**Job:** join the foot of a strut to its lower joint so that the strut can turn about its own axis. Datum: the lower face of the first bearing, with z up the strut.

- Two angular contact bearings, 20 × 47 × 14, lie from z = 0 to 28.
- A lock nut, 32 mm across and 8 high, follows them. The spindle ends at z = 38.
- A cover closes the lower end and holds the outer rings. It has a 46.9 mm spigot, 2.2 mm long, that ends at z = 0, and four M5 screws on a 58 mm circle.
- The strut's M20 × 1.5 stud enters from above, down to z = 48. Its lock ring bears on a face at z = 70.
- Force along the strut: up to 12 kN both ways.
- Indoors, under a floor. Mass matters, as the part moves.
- Sixty are needed a year.

Everything here lies on one axis, so the housing is turned from 6061 bar, with the small holes drilled in a jig.

The 47 mm bore runs 30 mm deep: 28 for the bearings and 2 for the cover's spigot, whose other 0.2 mm keeps the cover off the housing, so that its screws clamp the rings. It ends at a shoulder with a 40 mm bore, which backs the outer ring with a flat 3 mm wide, as its edge has a 0.5 mm chamfer. That smaller bore goes on for 14 mm and gives the 32 mm lock nut and the spindle's end room to turn.

The remaining 28 mm is solid and tapped through for the stud. With 22 mm engaged and half the thread's cylinder counted, 12,000 / (π × 20 × 22 / 2) = 17 MPa, which aluminium carries easily.

The outside is 69 mm. That leaves 3 mm of metal on each side of the M5 holes, between the bearing bore and the outer skin.

The model, in CadQuery:

```python
"""Swivel housing. Here z = 0 is the middle of the lower joint, 96 mm below the brief's datum; z runs up the strut in both."""

import cadquery as cq

COARSE = {3: 0.5, 4: 0.7, 5: 0.8, 6: 1, 8: 1.25, 10: 1.5, 12: 1.75, 16: 2, 20: 2.5}  # ISO 261 pitches
LEAD_IN = 0.5  # chamfer on turned edges and seats

STUD_D = 20
SWIVEL_BEARING = (20, 47, 14)
SWIVEL_Z = 96
SWIVEL_TOP = 166
SWIVEL_D = 69
SWIVEL_END = SWIVEL_Z + 2 * SWIVEL_BEARING[2]

bottom = SWIVEL_Z - 2
bore_end = SWIVEL_END + 14
outer_r = SWIVEL_D / 2
bearing_r = SWIVEL_BEARING[1] / 2
bore_r = 40 / 2

# (radius, z) along the turned skin, with a lead-in on each free edge
half_section = [
    (outer_r - LEAD_IN, bottom),
    (outer_r, bottom + LEAD_IN),
    (outer_r, SWIVEL_TOP - LEAD_IN),
    (outer_r - LEAD_IN, SWIVEL_TOP),
    (STUD_D / 2, SWIVEL_TOP),
    (STUD_D / 2, bore_end),
    (bore_r, bore_end),
    (bore_r, SWIVEL_END + LEAD_IN),
    (bore_r + LEAD_IN, SWIVEL_END),
    (bearing_r, SWIVEL_END),
    (bearing_r, bottom + LEAD_IN),
    (bearing_r + LEAD_IN, bottom),
]
housing = cq.Workplane("XZ").polyline(half_section).close().revolve(360, (0, 0, 0), (0, 1, 0))

# Blind threads have three pitches of core hole under them.
screw_d, screw_depth = 5, 13
pitch = COARSE[screw_d]
screws = cq.Workplane("XY", origin=(0, 0, bottom)).polarArray(58 / 2, 45, 360, 4)
threads = screws.circle(screw_d / 2).extrude(screw_depth)
cores = screws.circle((screw_d - pitch) / 2).extrude(screw_depth + 3 * pitch)

result = housing.cut(threads).cut(cores)
```
